A seal is needed between the removable filter of a robot vacuum and the fixed plate behind it. Take the centre of the filter as datum.

The filter frame's opening is 120.8 mm wide and, at its face, 29.8 mm high. Round it runs a flat land that ends 65.5 mm either side of the centre and 17.5 mm above and below; over and under that the frame is bevelled. The plate is parallel to it, 2.1 mm away, 142 mm wide and 44.5 mm high. Its air slot lies within 33 mm either side and between 3 and 13.2 mm above the centre, and must stay open.

The filter slides in from above with the dust bin and out again after each clean, about a thousand times. The pressure difference is 2,500 Pa. Closing it should take hardly any force. 200,000 a year.

Soft foam suits a joint that must close without force and take up moulding errors. At 3 mm thick it is squeezed to 2.1 mm, or 30 %, which seals and still lets the filter slide past.

It is glued to the fixed plate by its own adhesive. There it stays in place when the bin comes out, and the frame's bevels lead the filter over it.

The frame is 128.8 × 34.8 mm outside, just inside the flat land's height. The opening is 121.6 × 27.6 mm, which makes the band 3.6 mm wide. Along the top and bottom about 2.5 mm of that bears on the flat; the rest hangs over the opening's bevel. The upper inside edge, 13.8 mm above the centre, leaves the air slot free.

Die cutting from self-adhesive sheet makes it in one stroke. Rounded corners, 3 mm outside and 2 mm inside, help it come off the backing without tearing.

The part in CadQuery (millimetres):

```python
"""Filter gasket, not yet squeezed. The filter's centre lies at x = 0, y = 38; y is up, and z runs from the plate toward the filter."""

import cadquery as cq

FILTER_HALF = 62
FILTER_LOW = 23
FILTER_HIGH = 53


def grown(box, by):
    return box[0] - by, box[1] + by, box[2] - by, box[3] + by


def block(box, height, r):
    """A block over the rectangle (x0, x1, y0, y1) with upright edges of radius r."""
    x0, x1, y0, y1 = box
    return (
        cq.Workplane("XY")
        .center((x0 + x1) / 2, (y0 + y1) / 2)
        .rect(x1 - x0, y1 - y0)
        .extrude(height)
        .edges("|Z")
        .fillet(r)
    )


FILTER = (-FILTER_HALF, FILTER_HALF, FILTER_LOW, FILTER_HIGH)
outside = grown(FILTER, 2.4)
inside = grown(FILTER, -1.2)
thickness = 3
r = 3

foam = block(outside, thickness, r).cut(block(inside, thickness, 2))

result = foam
```
